A manual fire release has a lever in a shallow box, and needs a door that is pulled down to reach it. Datum: the middle of the lever's valve, on the lever's axis, which lies along x; x right, y back, z up, in mm.

- The box spans x −34.5 to 45.5 and z −13 to 72. Its front rim is at y = −32. The lever's grip stands 1.5 mm out of it, to y −33.5, at x −29 to 26 and z 54 to 72.
- Hinge: a 3 mm steel pin along x at y −28, z −17.5. It runs in two 3 mm ears on the box, at x −32.8 and 43.8, and must turn with the door.
- Lock: a 3 mm acrylic rod, 26 mm long, along x at y −28, z 76.5. It passes through a 3 mm ear on the box at x 35.5. Pulling the door must snap it at about 50 N (bending strength about 105 MPa). It must not come out whole.

The door opens to 167 degrees. Indoors, red, 1,200 a year.

The door is an ABS injection moulding, red right through. It is a 2.5 mm front with two drafted sides, open at top and bottom, so the mould opens straight along y. The cross holes are drilled afterwards.

The sides reach 17.5 mm back over the box, past both pins. The hinge holes are 2.95 mm, tight on the 3 mm pin, so it turns with the door.

The rod is held at the right side and in a lug 22 mm further in, with the box's ear midway. A 3 mm rod breaks at 2.65 mm³ × 105 MPa = 278 Nmm. Over 22 mm that is 51 N with free ends, as asked, but 101 N with fixed ends. The side's hole is loose and the lug holds only 2 mm of the rod, so the ends are nearer to free. Break some rods in moulded doors before the series; if they take much more than 50 N, score the rods round the middle. The lug's hole is blind, 2 mm deep and 2.9 mm wide, so it grips. The rod's other end lies about 0.35 mm under the surface, out of reach of fingers.

Two small ribs rest on the box's rim and keep the front 2 mm clear of it, and so 0.5 mm clear of the lever's grip.

CAD program (FreeCAD, mm):

```python
"""Station door."""

import math

import FreeCAD as App
import Part
from FreeCAD import Vector

BOX_X = 5.5
BOX_W = 80
BOX_LOW = -13
BOX_HIGH = 72
BOX_FRONT = -32
BOX_WALL = 2.5
PIN_Y = BOX_FRONT + 4
EAR = 4
DOOR_W = 87
DOOR_GAP = 2
DOOR_SIDE = 22
HINGE_Z, ROD_Z, DOOR_HOLE, ROD_HOLE, ROD_GRIP = BOX_LOW - 4.5, BOX_HIGH + 4.5, 2.95, 3.1, 2.9
BREAK_SPAN = 22
LUG_W = 4
LUG_HOLE = 2
DOOR_RIGHT = BOX_X + DOOR_W / 2
LUG_FACE = DOOR_RIGHT - BOX_WALL - BREAK_SPAN


def pin_hole(d, z, start=-DOOR_W, end=DOOR_W):
    return Part.makeCylinder(d / 2, end - start, Vector(start, PIN_Y, z), Vector(1, 0, 0))


def drafted_block(x, y, z, width, depth, height):
    """A block centred on x and z that narrows by 1 degree a side from y on."""
    draft = depth * math.tan(math.radians(1))
    x1, x2 = x - width / 2, x + width / 2
    z1, z2 = z - height / 2, z + height / 2
    return Part.makeWedge(
        x1, y, z1, z1 + draft, x1 + draft,
        x2, y + depth, z2, z2 - draft, x2 - draft,
    )


def make_door_moulding():
    inside, low, high = BOX_FRONT - DOOR_GAP, HINGE_Z - 6, ROD_Z + EAR
    face, half = inside - BOX_WALL, DOOR_W / 2
    door = drafted_block(BOX_X, face, (low + high) / 2, DOOR_W, DOOR_SIDE, high - low)
    points = [(BOX_WALL + 0.5 - half, inside), (half - BOX_WALL - 0.5, inside), (half - BOX_WALL, 0), (BOX_WALL - half, 0)]
    outline = [Vector(BOX_X + x, y, low - 1) for x, y in points]
    hollow = Part.Face(Part.makePolygon(outline + outline[:1])).extrude(Vector(0, 0, high - low + 2))
    door = door.cut(hollow)
    # the ribs that shut on the box's rim
    for side in (-1, 1):
        rib = drafted_block(BOX_X + side * (BOX_W - BOX_WALL) / 2, inside, BOX_HIGH - 15, 1.5, DOOR_GAP, 20)
        door = door.fuse(rib)
    # the break rod's lug
    lug = drafted_block(LUG_FACE - LUG_W / 2, inside, ROD_Z, LUG_W, PIN_Y + EAR - inside, 2 * EAR - 1)
    return door.fuse(lug).removeSplitter()


door = (
    make_door_moulding()
    .cut(pin_hole(DOOR_HOLE, HINGE_Z))
    .cut(pin_hole(ROD_HOLE, ROD_Z, LUG_FACE))
    .cut(pin_hole(ROD_GRIP, ROD_Z, LUG_FACE - LUG_HOLE, LUG_FACE))  # tight and blind; the rod's other end lies sunk, so it comes out only broken
)

result = door
Part.show(result)
```
